- Holds a drone's folding arm up while the aircraft stands on the ground; opened by thumb, closes by itself.
- Datum: pivot pin, 3 mm, horizontal, 3.5 mm above a flat deck. x points out along the arm.
- A post carries the pin: 11 mm long, 4 mm wide, top 3.5 mm above the pin.
- The arm has a tooth 4 mm wide, its top 1.5 mm above the pin. Its outer face, at x = 20, pushes outward with about 30 N, or 90 N in a 3 g landing. Beyond it, to x = 22, is a step 2 mm below the pin.
- When the arm is raised, the tooth's ramp lifts the latch.
- A coil spring, 4.5 mm across, stands on the deck at x = −11. Shut, it pushes up with 10 N, and its top is 6.5 mm above the pin.
- Outdoors, −10 to 40 °C. Needed: 1,600 a year.

A rocker does the whole job in one piece: a slot over post and tooth, a nose in front and a thumb tail behind. At 1,600 a year it is moulded, in glass-filled nylon.

The slot's front wall stands 0.1 mm from the tooth and leans 0.6° toward it, so they meet at the tooth's top, 1.5 mm above the pin. The arm's push therefore turns the nose down and holds the latch shut. The wall is 3.3 mm thick, so 90 N bends it with only about 5 MPa.

The tail's underside slopes 14° and stops on the deck when pressed. By then the nose has cleared the tooth by more than 1 mm. The thumb presses over a 3.8 mm hole through the tail, 17.2 mm behind the pin, so with the arm's weight held, opening starts at 10 x 11 / 17.2 = 6.4 N.

Outer walls have 1° of draft. The pin hole, 3.1 mm, is drilled afterwards, so the mould needs no side core.

The part in build123d (millimetres):

```python
"""Latch. A rocker about its pin: the slot's front wall drops behind the arm's tooth, and a thumb on the tail lifts it."""

import math
from build123d import *

LOBE_R = 162
TOOTH_L = 5
TOOTH_H = 5
LATCH_X, LATCH_PIN_H, LATCH_PIN_D, LATCH_PLAY = 147, 3.5, 3, 0.1
LATCH_TAIL, LATCH_NOSE, LATCH_W, LATCH_H, LATCH_LIFT, LATCH_STEP = 21, 23.5, 10, 12, 14, 1.5
POST_L = 11
POST_W = 4
SPRING_X = -11
SPRING_D = 4.5
SPRING_SEAT = 0.8
SPRING_L = 10.8
UP, DOWN = (Align.CENTER, Align.CENTER, Align.MIN), (Align.CENTER, Align.CENTER, Align.MAX)
Y = Vector(0, 1, 0)
Z = Vector(0, 0, 1)


def tan(angle):
    return math.tan(math.radians(angle))


def facing(point, way):
    return Plane(point, z_dir=way).location


def hole(d, depth, points, way=-Z, lead_in=0.0):
    """Holes that start at the points and run along way."""
    with Locations(*[facing(p, way) for p in points]):
        Cylinder(d / 2, depth, align=UP, mode=Mode.SUBTRACT)
        if lead_in:
            Cone(d / 2 + lead_in, d / 2, lead_in, align=UP, mode=Mode.SUBTRACT)


def section(points, plane=Plane.XZ):
    """A closed outline of straight lines, as a face to extrude or revolve."""
    return plane * Face(Wire.make_polygon([(*p, 0) for p in points]))


LATCH_CATCH = LOBE_R + TOOTH_L + LATCH_PLAY - LATCH_X
LATCH_SOLE = LOBE_R - LATCH_X - 4  # from here the nose's underside rises over the arm
LATCH_UNDERSIDE = [(-LATCH_TAIL - 1, -LATCH_PIN_H + (LATCH_TAIL + 1 - LATCH_PIN_H * tan(LATCH_LIFT / 2)) * tan(LATCH_LIFT)), (-LATCH_PIN_H * tan(LATCH_LIFT / 2), -LATCH_PIN_H),
                   (LATCH_SOLE, -LATCH_PIN_H), (LATCH_SOLE + 3, LATCH_STEP - LATCH_PIN_H), (LATCH_NOSE - 1.8, LATCH_STEP - LATCH_PIN_H), (LATCH_NOSE + 1, LATCH_STEP - LATCH_PIN_H + 2.8)]


def latch_spring_pocket():
    with BuildPart() as pocket:
        with Locations((SPRING_X, 0, SPRING_L - SPRING_SEAT - LATCH_PIN_H)):
            Cone(SPRING_D / 2 + 0.5, SPRING_D / 2 + 0.35, LATCH_H, align=DOWN)
    return pocket.part


def latch_slot():
    """Its front wall leans toward the tooth, and meets it at the top."""
    with BuildPart() as slot:
        with BuildSketch(Plane.XY.offset(LATCH_H - LATCH_PIN_H)):
            with Locations(((LATCH_CATCH - POST_L / 2 - 1) / 2 - (LATCH_H - TOOTH_H) * tan(0.6), 0)):
                Rectangle(LATCH_CATCH + POST_L / 2 + 1, POST_W + 0.3)
        extrude(amount=-LATCH_H, taper=-0.6)
    return slot.part


drilled = True

top = LATCH_H - LATCH_PIN_H
with BuildPart() as latch:
    with BuildSketch(Plane.XY.offset(-LATCH_PIN_H)):
        with Locations(((LATCH_NOSE - LATCH_TAIL) / 2, 0)):
            RectangleRounded(LATCH_NOSE + LATCH_TAIL, LATCH_W, 1.5)
    extrude(amount=LATCH_H, taper=1)
    fillet(latch.edges().group_by(Axis.Z)[-1], 0.6)
    extrude(section([(-LATCH_TAIL - 1, -10), (LATCH_NOSE + 1, -10), *LATCH_UNDERSIDE[::-1]]), LATCH_W, both=True, mode=Mode.SUBTRACT)
    add([latch_slot(), latch_spring_pocket()], mode=Mode.SUBTRACT)
    hole(2, top - 5, [(SPRING_X, 0, top)])
    with Locations((-LATCH_TAIL + 3.8, 0, top)):
        Cone(1.75, 1.9, LATCH_H, align=DOWN, mode=Mode.SUBTRACT)
    if drilled:
        hole(LATCH_PIN_D + 0.1, LATCH_W, [(0, LATCH_W / 2, 0)], -Y)

result = latch.part
```
